- The side plate of a mower's track unit that faces the machine. It ties motor, rollers, idler and frame together. Datum: the track motor's axis.
- Motor: 125 mm pilot, four M12 on a 160 mm circle, 940 N m.
- Four roller axles, M12: 260, 475, 690 and 905 mm ahead, 104 below.
- Idler fork: two 29.4 mm bushes, 1,035 and 1,135 ahead, 60 below. They slide 20 mm forward and 25 back.
- Two 70 mm square tubes are welded to the outside, 25 below: 330 and 930 ahead on the left unit, 220 and 820 on the right.
- Two ribs, 10 mm thick and up to 50 deep, are welded to the outside too, 81 above and 81 below the motor's axis. They stiffen the motor's end against the track's pull.
- An M12 screw in the middle of each unit's front tube holds a cylinder rod. A spring works 10 mm off the plate's inner face there.
- One part for both sides is wanted. 400 a year, in mud.

Everything that has to stay in line sits in this plate, so I cut it in one go by laser, from 8 mm S355. It is about 1,290 mm long and up to some 245 high, deep where the tubes are welded on and tapered toward the idler.

The motor's torque puts 940 / (4 x 0.08) = 2.9 kN on each bolt, little for M12 in 8 mm plate. The idler's bushes run in two slots 30 mm wide, whose ends limit the travel.

The left and right units need the rod's screw in different places and from opposite faces. I put both holes in every plate and countersink each from its own face, so one part serves both sides. The heads then lie flush and can't catch the spring. The countersinks are drilled after cutting. The plate is powder-coated once welded up, with its seats masked.

The part in build123d (millimetres):

```python
"""Inner carriage plate.

The origin is on the ground in the middle of the plate's thickness, 545 ahead of the motor's axis and 210 below it.
x points to the machine's left, y backward and z up.
"""

import math
from build123d import *

LEFT = (1, 0, 0)
BACK = (0, 1, 0)
CLEAR = {3: 3.4, 4: 4.5, 5: 5.5, 6: 6.6, 8: 9, 10: 11, 12: 13, 16: 17, 20: 21}
SUNK_HEAD = {8: 17.92, 12: 26.88}  # ISO 10642
GUIDE_Z = 185
GUIDE_Y = {1: (-350, 250), -1: (-240, 360)}  # staggered, so that each slider runs right across the frame
TRACK_Y = 35
ROD_SCREWS = {side: (front - TRACK_Y, GUIDE_Z) for side, (front, _) in GUIDE_Y.items()}  # hold the spread cylinders' rods
TRACK_INSIDE = 8
TRACK_OUTSIDE = 16
LUG_H = 22
SPROCKET_R = 172
IDLER_R = 112
SPROCKET = (545, SPROCKET_R + TRACK_OUTSIDE + LUG_H)
IDLER = (-590, IDLER_R + TRACK_OUTSIDE + LUG_H)
CARRIAGE_T = 8
ROLLER_D = 120
ROLLERS = [(-360 + 215 * k, LUG_H + TRACK_OUTSIDE + TRACK_INSIDE + ROLLER_D / 2) for k in range(4)]
IDLER_TRAVEL, IDLER_SLOT = (-20, 25), 30  # take-up as the track stretches, and recoil
FORK_GUIDES = [IDLER, (IDLER[0] + 100, IDLER[1])]  # two a side, as the spring lies above the axle
TRACK_MOTOR_PILOT = 125
TRACK_MOTOR_CIRCLE = 160


def sin(degrees):
    return math.sin(math.radians(degrees))


def cos(degrees):
    return math.cos(math.radians(degrees))


def ring(diameter, count, start=0, about=(0, 0)):
    """Points on a bolt circle."""
    return [(about[0] + diameter / 2 * cos(start + 360 * k / count), about[1] + diameter / 2 * sin(start + 360 * k / count)) for k in range(count)]


def along(point, way, x=None):
    """The place at a point whose z looks along a way."""
    return Plane(point, x or (BACK if abs(Vector(way).X) > 0.999 else LEFT), way).location


def outline(corners):
    """A face through corners (u, v) or (u, v, radius)."""
    points, ends, edges = [Vector(c[0], c[1]) for c in corners], [], []
    for k, (p, c) in enumerate(zip(points, corners)):
        ends.append(blend(points[k - 1], p, points[(k + 1) % len(points)], c[2]) if len(c) > 2 and c[2] else (p, None, p))
    for before, (start, middle, end) in zip(ends[-1:] + ends, ends):
        if (start - before[2]).length > 1e-6:
            edges.append(Edge.make_line(before[2], start))
        if middle is not None:
            edges.append(Edge.make_three_point_arc(start, middle, end))
    face = Face(Wire(edges))
    return face if face.normal_at().Z > 0 else -face


def blend(before, corner, after, radius):
    """Start, middle and end of the arc that rounds a corner."""
    a, b = (before - corner).normalized(), (after - corner).normalized()
    half = a.get_angle(b) / 2
    leg = radius * cos(half) / sin(half)
    return corner + a * leg, corner + (a + b).normalized() * (radius / sin(half) - radius), corner + b * leg


def holes(diameter, points):
    """Round holes in the open sketch."""
    with Locations(*points):
        Circle(diameter / 2, mode=Mode.SUBTRACT)


def carriage_plate(tail, features):
    """A side plate of a track carriage, with the slots in which the idler's fork slides."""
    with BuildPart() as plate:
        with BuildSketch(Plane.YZ):
            add(outline([(-640, 120, 20), (-440, 78, 60), *tail, (-470, 243, 40), (-640, 180, 20)]))
            holes(CLEAR[12], ROLLERS)
            with Locations(*((y + sum(IDLER_TRAVEL) / 2, z) for y, z in FORK_GUIDES)):
                SlotCenterToCenter(IDLER_TRAVEL[1] - IDLER_TRAVEL[0], IDLER_SLOT, mode=Mode.SUBTRACT)
            features()
        extrude(amount=CARRIAGE_T / 2, both=True)
    return plate.part


def inner_carriage_blank():
    def seats():
        holes(TRACK_MOTOR_PILOT + 0.3, [SPROCKET])
        holes(CLEAR[12], ring(TRACK_MOTOR_CIRCLE, 4, 45, SPROCKET))
    return carriage_plate([(480, 78, 60), (650, 120, 60), (650, 320, 80), (335, 325, 60)], seats)


with BuildPart() as plate:
    add(inner_carriage_blank())
    with Locations(*(along((side * CARRIAGE_T / 2, *at), (side, 0, 0)) for side, at in ROD_SCREWS.items())):
        CounterSinkHole(CLEAR[12] / 2, SUNK_HEAD[12] / 2, CARRIAGE_T, 90)  # flush, as the recoil spring works beside it

result = plate.part
```
